This is the outer half of a toy robot's left shoe. It closes over the drive that the inner half carries. Positions are (rearward of the leg's line, height over floor), depths outward from the seam, in mm.
- Ankle (17, 34.5): the shin offers a 7.24 bore behind a face at depth 10.1, and a stop slot, radii 7.4 to 10.2, from 54.7° to 125.3°. The shoe tilts 10° either way. The shin's neck stands in the shoe's open top: it runs from -10.5 to 30.5 at height 35, reaches depth 10 and comes down to height 29.6.
- Wheel: 24 diameter at (27, 12), depth 0.8 to 13.3; its 2 mm axle ends at 17.
- Roller: 16 diameter at (-25, 8), to depth 13; its 2 mm pin ends at 17.5 and needs a seat.
- Motor: 20 × 15 at (-2.6, 14.4), ends at 21.7 and must not slide out.
- Tapping screws, 2.3 × 8, come through the inner half at (-36.7, 17.6) and (35.6, 27.4). At each, that half has a socket 4.8 wide and 1 deep for the tip of a post.
- A dome with a 17.2 × 1 flange sits at (-21.2, 31.1), tilted 5°, half in each shoe half.

Load: 20 N at the toe, 61 from the ankle. Yearly need: 100,000.

I start from the motor's end at 21.7 mm: the shoe must be about 26 mm deep at its widest. It is one ABS moulding with 1.5 mm walls, drawn off along the ankle's axis, so peg, posts and sockets all come out straight.

A hollow 7 mm peg turns in the shin. Above it a lug, radii 7.7 to 9.9 mm and 50° wide, meets the slot's ends. 20 N × 61 mm / 8.8 mm is 139 N; over the lug's root of 17 mm² that is 8 MPa in shear, even if this half takes it all.

The sole lies 4 mm over the floor, with a 22.8 mm opening for the wheel and a 17.8 mm one for the roller, both measured at the seam. A 2.1 mm socket seats the roller's pin. A looser ring of 2.8 mm round the axle's end carries only when someone leans on the robot. A rib stands 0.2 mm behind the motor. Two posts take the screws, and a groove traps the dome's flange.

CAD program (FreeCAD, mm):

```python
"""Left foot outer."""

import math
import FreeCAD as App
import Part
from FreeCAD import Vector

ARC = "arc"


def polar(at, radius, degrees):
    return (at[0] + radius * math.cos(math.radians(degrees)), at[1] + radius * math.sin(math.radians(degrees)))


def turned(points, degrees, about=(0, 0), to=None):
    """The points turned about one point, and that point moved to another."""
    c, s, (x0, y0), (x1, y1) = math.cos(math.radians(degrees)), math.sin(math.radians(degrees)), about, to or about
    return [(x1 + (x - x0) * c - (y - y0) * s, y1 + (x - x0) * s + (y - y0) * c, *rest) for x, y, *rest in points]


def rectangle(x0, y0, x1, y1):
    return [(x0, y0), (x1, y0), (x1, y1), (x0, y1)]


def drop(big, big_r, small, small_r):
    """The outline round two circles."""
    way = math.degrees(math.atan2(small[1] - big[1], small[0] - big[0]))
    spread = math.degrees(math.acos((big_r - small_r) / math.dist(big, small)))
    return [polar(big, big_r, way + spread), (*polar(big, big_r, way + 180), ARC), polar(big, big_r, way - spread), polar(small, small_r, way - spread), (*polar(small, small_r, way), ARC), polar(small, small_r, way + spread)]


def sector(about, inner, outer, first, last):
    """The outline of a piece of a ring."""
    middle = (first + last) / 2
    return [polar(about, outer, first), (*polar(about, outer, middle), ARC), polar(about, outer, last), polar(about, inner, last), (*polar(about, inner, middle), ARC), polar(about, inner, first)]


WALL, RIB, DRAFT, INNER_DRAFT = 1.5, 1.2, 1.2, 0.6
SHUT_OFF, GATE_ROOM = 3.5, 0.7  # the lean of faces on which core and cavity meet, and the room for what is left of a gate
PLAY = 0.2
PILOT_D, PILOT_MOST = 1.8, 20
POST_D, SPIGOT = 4.6, 1.0
ANKLE = (17, 34.5)
ANKLE_NECK = ((27, -9.4, 29.8, 10, 3, 5), (31, -10.3, 30.3, 10, 3, 5), (35, -10.5, 30.5, 10, 3, 5), (40, -9.9, 30, 10, 3, 5), (44, -8.7, 28, 10, 3, 5), (49, -6.3, 24, 10, 3, 5))
ANKLE_LAND = 10.1
ANKLE_PIN_D = 7
ANKLE_HUB_FOOT = 5.8
ANKLE_LUG_FOOT = 8.2
ANKLE_LUG_R, ANKLE_LUG = (7.7, 9.9), (65, 115)
ANKLE_EAR_R, ANKLE_TAIL, ANKLE_TAIL_R, ANKLE_DISH_D, ANKLE_EAR_OUTER = 10.2, (27, 36), 3.4, 8, 23.6
SOLE_Z, SHOE_TOP, TOE_SPRING = 4, 34.6, [(-50, 8), (-31, 4)]
SHOE = ((3, -41.5, 46, 26.4, 3.3, 4.5), (19.4, -37, 43.8, 23.4, 3.3, 4.5), (22, -36.2, 41.8, 22.3, 3.3, 4.2), (36, -32, 38.4, 17.2, 3.3, 4.2))
SHOE_CHAMFER = ((3, -37.8, 40.2, 21.6, 3.3, 5), (37, -61.4, 63.8, 45.2, 3.3, 5))
SHOE_ROOF = ((2, -96, 96, 82, 3.3, 4.2), (35.2, -25.6, 35, 11, 3.3, 4.2))
TOE_CAP = ((2, -43.8, 10, 27.4, 2.8), (26, -40, 10, 23.2, 2.3))
TOE_LEDGE = ((1, -68, 74, 54, 3.3), (24.6, -34.8, 40.8, 20.8, 3.3))
TOE_CAP_END, TOE_CAP_BEVEL = [(-70, -14), (-13, -14), (-13, 8), (-17, 17.6, ARC), (-26, 24), (-44, 33), (-70, 33)], 35
KEEL, KEEL_W = [(-39.6, 7.4), (-37.2, 3.8, 1), (-32, 3.8), (-32, 5.2), (-38, 7.4)], 14
FOOT_SCREWS = [(-36.7, 17.6), (35.6, 27.4)]
DOME_AT = (-21.2, 31.1)
DOME_D = 15
DOME_FLANGE_D = 17.2
INSTEP_SLOPE = 5
INSTEP = turned([(10, WALL + 1.1), (-30, WALL + 1.1)], INSTEP_SLOPE, to=DOME_AT)
SHOE_SIDE = [*TOE_SPRING, (50, SOLE_Z), (50, SHOE_TOP), *INSTEP]
MODULE = 0.5
MOTOR_TEETH = 9
PINION_TEETH = 10
GEAR_TEETH = 28
CENTRES, MOTOR_CENTRES = (MODULE * (teeth + GEAR_TEETH) / 2 for teeth in (PINION_TEETH, MOTOR_TEETH))
WHEEL_D = 24
WHEEL_W = 12.5
WHEEL_FROM = 0.8
SHAFT_D = 2
ROLLER_D, ROLLER_W, ROLLER_FROM, ROLLER_PIN_L = 16, 15, -2, 24
ROLLER_SLOT, WHEEL_SLOT = 17.8, 22.8  # their lengths in the sole
AXLE, ROLLER = (27, WHEEL_D / 2), (-25, ROLLER_D / 2)
GEAR_SPREAD = 54  # the first gear's pinion and the third gear's wheel stay 0.77 apart
THIRD_GEAR = polar(AXLE, CENTRES, 180)
SECOND_GEAR = polar(THIRD_GEAR, CENTRES, 180 - GEAR_SPREAD)
FIRST_GEAR = polar(SECOND_GEAR, CENTRES, 180 + GEAR_SPREAD)
MOTOR_AT = polar(FIRST_GEAR, MOTOR_CENTRES, 165)
CASE_SEAM = 3.5
MOTOR_L = 25
MOTOR_SUNK = 1.8


def shifted(points, by, closed=True):
    """The points moved to the right of their way, square to it; corners are mitred."""
    spots, count = [Vector(p[0], p[1], 0) for p in points], len(points)

    def way(k, step):
        a, b = spots[k], spots[(k + step) % count]
        if points[k][2:] == (ARC,):
            c = spots[(k - step) % count]
        elif points[(k + step) % count][2:] == (ARC,):
            c = spots[(k + 2 * step) % count]
        else:
            return (b - a).normalize() * step
        tangent = (b - a) * (1 / (b - a).Length ** 2) - (c - a) * (1 / (c - a).Length ** 2)
        return tangent.normalize() * step

    out = []
    for k, point in enumerate(points):
        before = way(k, -1 if closed or k else 1)
        after = way(k, 1 if closed or k < count - 1 else -1)
        mitre = (before + after) * (by / (1 + before.dot(after)))
        extra = point[2:]
        if extra and extra != (ARC,) and extra[0]:
            extra = (max(extra[0] + math.copysign(1, before.cross(after).z) * by, 0.1),)
        out.append((point[0] + mitre.y, point[1] - mitre.x, *extra))
    return out


def grown(points, by):
    area = sum(a[0] * b[1] - b[0] * a[1] for a, b in zip(points, [*points[1:], points[0]]))
    return shifted(points if area > 0 else points[::-1], by)


def strip(line, width):
    """The outline of a band along an open line."""
    return [*shifted(line, width / 2, False), *shifted(line, -width / 2, False)[::-1]]


def outline(points, z=0.0):
    spots, count, chain = [Vector(p[0], p[1], z) for p in points], len(points), []
    for k, (point, spot) in enumerate(zip(points, spots)):
        if len(point) == 2 or point[2] in (ARC, 0):
            chain.append((spot, point[2:] == (ARC,)))
            continue
        back, on = (spots[k - 1] - spot).normalize(), (spots[(k + 1) % count] - spot).normalize()
        half = math.acos(back.dot(on)) / 2
        reach, sag = point[2] / math.tan(half), point[2] / math.sin(half) - point[2]
        chain += [(spot + back * reach, False), (spot + (back + on).normalize() * sag, True), (spot + on * reach, False)]
    edges = []
    for k, (spot, midway) in enumerate(chain):
        (following, bent), (last, _) = chain[(k + 1) % len(chain)], chain[(k + 2) % len(chain)]
        if not midway:
            edges.append(Part.Arc(spot, following, last).toShape() if bent else Part.makeLine(spot, following))
    return Part.Wire(edges)


def prism(points, z0=-2.0, z1=40.0, draft=DRAFT, true_at=0.0, bevel=0.0):
    """An outline drawn out from z0 to z1. It has its sizes at z = true_at, narrows with Z by the draft, and may end in a bevel."""
    slope = math.tan(math.radians(draft))
    levels = [(z0, 0), (z1 - bevel, 0), (z1 - 0.3 * bevel, 0.3 * bevel), (z1, bevel)] if bevel else [(z0, 0), (z1, 0)]
    return Part.makeLoft([outline(grown(points, (true_at - z) * slope - less), z) for z, less in levels], True, True)


def round_bar(at, d, z0, z1, draft=0.0):
    """A pin of diameter d at z0, which widens toward z1 by the draft."""
    base, length = Vector(at[0], at[1], z0), z1 - z0
    if draft:
        return Part.makeCone(d / 2, d / 2 + length * math.tan(math.radians(draft)), length, base)
    return Part.makeCylinder(d / 2, length, base)


def lathe(profile, at, along=Vector(0, 0, 1)):
    """A turned form from (radius, place) points along an axis."""
    side = Vector(0, 0, -1) if abs(along.z) < 0.5 else Vector(1, 0, 0)
    base = Vector(at[0], at[1], 0)
    points = [base + side * radius + along * place for radius, place in profile]
    return Part.Face(Part.makePolygon([*points, points[0]])).revolve(base, along, 360)


def totals(steps):
    """The running sums of the steps, from 0."""
    out = [0]
    for step in steps:
        out.append(out[-1] + step)
    return out


def span_at(marks, s):
    """The number of the span between marks in which s lies."""
    return min(sum(mark <= s for mark in marks), len(marks) - 1) - 1


def evenly(rows, count):
    """Rows at even steps, on curves that pass through the given ones without overshoot."""
    steps = [math.hypot(b[0] - a[0], max(abs(v - u) for u, v in zip(a[1:4], b[1:4]))) for a, b in zip(rows, rows[1:])]
    rates = [[(v - u) / h for u, v in zip(a, b)] for a, b, h in zip(rows, rows[1:], steps)]
    slopes = [rates[0], *([2 * p * q / (p + q) if p * q > 0 else 0 for p, q in zip(a, b)] for a, b in zip(rates, rates[1:])), rates[-1]]
    marks, out = totals(steps), []
    for i in range(count):
        s = marks[-1] * i / (count - 1)
        k = span_at(marks, s)
        t, h = (s - marks[k]) / steps[k], steps[k]
        out.append([(1 + 2 * t) * (1 - t) ** 2 * a + t * (1 - t) ** 2 * h * p + t * t * (3 - 2 * t) * b + t * t * (t - 1) * h * q for a, b, p, q in zip(rows[k], rows[k + 1], slopes[k], slopes[k + 1])])
    return out


def spline(points, start, end):
    """A cubic curve through the points at parameters 0, 1, 2..., with the given derivatives at its ends."""
    last = len(points) - 1
    slopes, ratios = [start], [0]
    for a, b in zip(points, points[2:]):
        ratios.append(1 / (4 - ratios[-1]))
        slopes.append(((b - a) * 3 - slopes[-1]) * ratios[-1])
    slopes.append(end)
    for i in range(last - 1, 0, -1):
        slopes[i] = slopes[i] - slopes[i + 1] * ratios[i]
    inner = [points[i] * 2 - points[i + 1] + (slopes[i] * 2 + slopes[i + 1]) * (1 / 3) for i in range(1, last)]
    poles = [points[0], points[0] + start * (1 / 3), *inner, points[-1] - end * (1 / 3), points[-1]]
    curve = Part.BSplineCurve()
    curve.buildFromPolesMultsKnots(poles, [4] + [1] * (last - 1) + [4], [float(i) for i in range(last + 1)], False, 3)
    return curve.toShape()


def arch(place, x0, x1, depth, fullness, lean, sink=0.3, spans=14):
    """One section: an arch over the seam, whose legs lean in by the draft."""
    turns = [k * math.pi / 200 for k in range(201)]
    powers = [2 / fullness[-1 if t < math.pi / 2 else 0] for t in turns]
    fine = [(math.copysign(abs(math.cos(t)) ** p, math.cos(t)), math.sin(t) ** p if 0 < k < 200 else 0) for k, (t, p) in enumerate(zip(turns, powers))]
    run = totals([math.dist(a, b) for a, b in zip(fine, fine[1:])])
    marks = [(span_at(run, run[-1] * k / spans), run[-1] * k / spans) for k in range(spans + 1)]
    unit = [[a + (b - a) * (s - run[i]) / (run[i + 1] - run[i]) for a, b in zip(fine[i], fine[i + 1])] for i, s in marks]
    half, high = (x1 - x0) / 2, depth + sink
    lean = min(lean * high, 0.5 * half)
    points = [Vector(x0 + half + (half - lean * v) * u, place, high * v - sink) for u, v in unit]
    legs = [Vector(-lean, 0, way * high) * (run[-1] / spans) for way in (1, -1)]
    return spline(points, *legs)


def form(rows, inset=0.0, count=22):
    """A sculpted half body through its rows, less a layer of that thickness."""
    rows, arches = evenly(rows, count), []
    for k, (place, x0, x1, depth, *fullness) in enumerate(rows):
        a, b = rows[max(k - 1, 0)], rows[min(k + 1, count - 1)]
        rates = [way * (b[i] - a[i]) / (b[0] - a[0]) for i, way in ((1, -1), (2, 1), (3, 1))]
        steepest = max(rates, key=abs)
        slide = inset * steepest / math.hypot(1, steepest)
        less = [inset * math.hypot(1, rate) - rate * slide for rate in rates]
        lean = math.tan(math.radians(DRAFT)) * min(math.hypot(1, max(map(abs, rates[:2]))), 6)
        arches.append(arch(place + slide, x0 + less[0], x1 - less[1], depth - less[2], fullness, lean))
    top = Part.makeLoft([Part.Wire([edge]) for edge in arches], False, False, False, 8).Faces[0]
    ends = [edge for edge in top.Edges if edge.CenterOfMass.z > 0]
    sides = [edge for edge in top.Edges if edge.CenterOfMass.z < 0]
    chords = [Part.makeLine(edge.Vertexes[0].Point, edge.Vertexes[-1].Point) for edge in ends]
    base = Part.Face(Part.Wire([sides[0], chords[0], sides[1], chords[1]]))
    faces = Part.makeCompound([top, base, *(Part.Face(Part.Wire([edge, chord])) for edge, chord in zip(ends, chords))])
    faces.sewShape()
    return Part.makeSolid(faces.Shells[0])


def tiers(rows, inset=0.0):
    """A half body with a crease at each row and straight flanks between them, less a layer of that thickness."""
    flanks, sections = [[math.hypot(1, (b[i] - a[i]) / (b[0] - a[0])) for i in (1, 2, 3)] for a, b in zip(rows, rows[1:])], []
    for k, (place, x0, x1, depth, *fullness) in enumerate(rows):
        slant = [max(values) for values in zip(*flanks[max(k - 1, 0):k + 1])]
        edge = arch(place, x0 + inset * slant[0], x1 - inset * slant[1], depth - inset * slant[2], fullness, math.tan(math.radians(DRAFT)) * max(slant[:2]))
        sections.append(Part.Wire([edge, Part.makeLine(edge.Vertexes[-1].Point, edge.Vertexes[0].Point)]))
    return Part.makeLoft(sections, True, True)


def rib(points, start=0.0, end=40.0):
    return prism(points, start, end, -INNER_DRAFT, start)


def post(at, tip=-SPIGOT, d=POST_D):
    """A screw post, cored from the tip, with a lead-in."""
    top, bore = tip + 40, PILOT_D / 2
    return lathe([(bore + 0.2, tip), (d / 2 - 0.3, tip), (d / 2, tip + 0.3), (d / 2 + 0.42, top), (0, top), (0, tip + PILOT_MOST), (bore - 0.16, tip + PILOT_MOST), (bore + 0.03, tip + 0.3)], at)


def socket(at, d, foot, deep, outer):
    return lathe([(d / 2, foot), (outer / 2, foot), (outer / 2 + 0.42, foot + 40), (0, foot + 40), (0, foot + deep), (d / 2 - deep / 100, foot + deep)], at)


def ankle_ear(top, inset=0.0):
    """A drop-shaped cup: round at its face, with a tail that runs back to the shin's neck."""
    rim, nose = ANKLE_LAND + 0.3, polar(ANKLE, 1.6, 8)
    levels = [(rim - inset, ANKLE_EAR_R, ANKLE_TAIL, ANKLE_TAIL_R), (top - 1.3 - inset / 2, ANKLE_EAR_R - 0.5, nose, ANKLE_EAR_R - 1.3), (top - inset, ANKLE_EAR_R - 1.7 + inset / 2, nose, ANKLE_EAR_R - 2.5 + inset / 2)]
    return Part.makeLoft([outline(drop(ANKLE, r - inset, tail, tail_r - inset * 1.1), z) for z, r, tail, tail_r in levels], True, True)


def shoe(inset=0.0):
    """Flanks with a ledge round the heel, and a toe cap whose ledge dips where it stands out furthest. A chamfer runs round the sole and a bevel round the top."""
    cap = tiers(TOE_CAP, inset).common(tiers(TOE_LEDGE, inset))
    cap = cap.common(prism(grown(TOE_CAP_END, -inset), draft=TOE_CAP_BEVEL, true_at=22)).Solids[0]
    body = tiers(SHOE, inset).fuse(cap)
    for bound in (tiers(SHOE_CHAMFER, inset), tiers(SHOE_ROOF, inset), prism(grown(SHOE_SIDE, -inset))):
        body = body.common(bound)
    return body


def sole_slot(x0, x1, depth):
    return prism(rectangle(x0, 1, x1, 7.6), -2, depth, SHUT_OFF)


def foot_outer():
    top, hub, pin, roller_end = ANKLE_EAR_OUTER, ANKLE_LAND + PLAY, ANKLE_PIN_D / 2, ROLLER_FROM + ROLLER_W

    skin = shoe()
    skin = skin.fuse(prism(KEEL, -2, KEEL_W / 2, bevel=0.7))
    skin = skin.fuse(ankle_ear(top))
    skin = skin.fuse(round_bar(ANKLE, 2 * ANKLE_EAR_R - 0.3, ANKLE_HUB_FOOT - 1, hub + 0.4))
    skin = skin.cut(round_bar(ANKLE, ANKLE_DISH_D, top - 0.5, top + 0.1, 40))
    # stock in the skin for posts that reach across the seam
    for at in FOOT_SCREWS:
        skin = skin.fuse(round_bar(at, POST_D + 1, -SPIGOT - 1, -0.1))

    room = shoe(WALL)
    below_land = Part.makeBox(200, 200, 40, Vector(-100, -100, ANKLE_LAND + 0.2 - 40))
    for solid in (
        ankle_ear(top, WALL),
        form(ANKLE_NECK, -0.7, count=8).common(below_land),
        prism(drop(ANKLE, ANKLE_EAR_R + 0.1, ANKLE_TAIL, ANKLE_TAIL_R + 0.1), -2, ANKLE_LAND + 0.3, SHUT_OFF, ANKLE_LAND),
        sole_slot(ROLLER[0] - ROLLER_SLOT / 2, ROLLER[0] + ROLLER_SLOT / 2, roller_end + 0.6),
        sole_slot(AXLE[0] - WHEEL_SLOT / 2, AXLE[0] + WHEEL_SLOT / 2, WHEEL_FROM + WHEEL_W + 0.6),
        Part.makeBox(200, 460, 20, Vector(-100, -140, -20)),  # the core's face, on which the rim of the shell is formed
    ):
        room = room.fuse(solid)
    for solid in (
        *(post(at) for at in FOOT_SCREWS),
        lathe([(2.2, ANKLE_HUB_FOOT), (pin - 0.4, ANKLE_HUB_FOOT), (pin - 0.05, ANKLE_HUB_FOOT + 0.5), (pin + 0.02, hub), (4.6, hub), (4.85, 30), (1.9, 30)], ANKLE),
        rib(sector(ANKLE, *ANKLE_LUG_R, *ANKLE_LUG), ANKLE_LUG_FOOT),
        socket(ROLLER, SHAFT_D + 0.1, roller_end + 0.25, (ROLLER_PIN_L - ROLLER_W) / 2, 4.4),
        rib(rectangle(ROLLER[0] - 1.9, SOLE_Z + 1, ROLLER[0] + 1.9, ROLLER[1] - 1.1), roller_end + 0.5),
        *(rib(strip([polar(at, reach, way) for reach in (1.4, 5)], 3), 0.2) for at, way in zip(FOOT_SCREWS, (150, 10))),
        socket(AXLE, SHAFT_D + 0.8, WHEEL_FROM + WHEEL_W + 0.8, 8, 5),  # takes the axle only when the robot is leant on
        rib(rectangle(MOTOR_AT[0] - 0.6, MOTOR_AT[1] - 4.5, MOTOR_AT[0] + 0.6, MOTOR_AT[1] + 4.5), MOTOR_L + 2.2 - CASE_SEAM - MOTOR_SUNK),
        rib(turned(rectangle(-RIB / 2, -2, RIB / 2, 4), INSTEP_SLOPE, to=DOME_AT)),
    ):
        room = room.cut(solid)
    dome = [(0, -0.05), (DOME_FLANGE_D / 2 + GATE_ROOM, -0.05), (DOME_FLANGE_D / 2 + GATE_ROOM, 1.12), (DOME_D / 2 + 0.1, 1.17), (DOME_D / 2 + 0.1, 7), (0, 7)]
    room = room.fuse(lathe(dome, DOME_AT, Vector(*polar((0, 0), 1, 90 + INSTEP_SLOPE), 0)))
    return skin.cut(room).removeSplitter()


result = foot_outer()
Part.show(result)
```
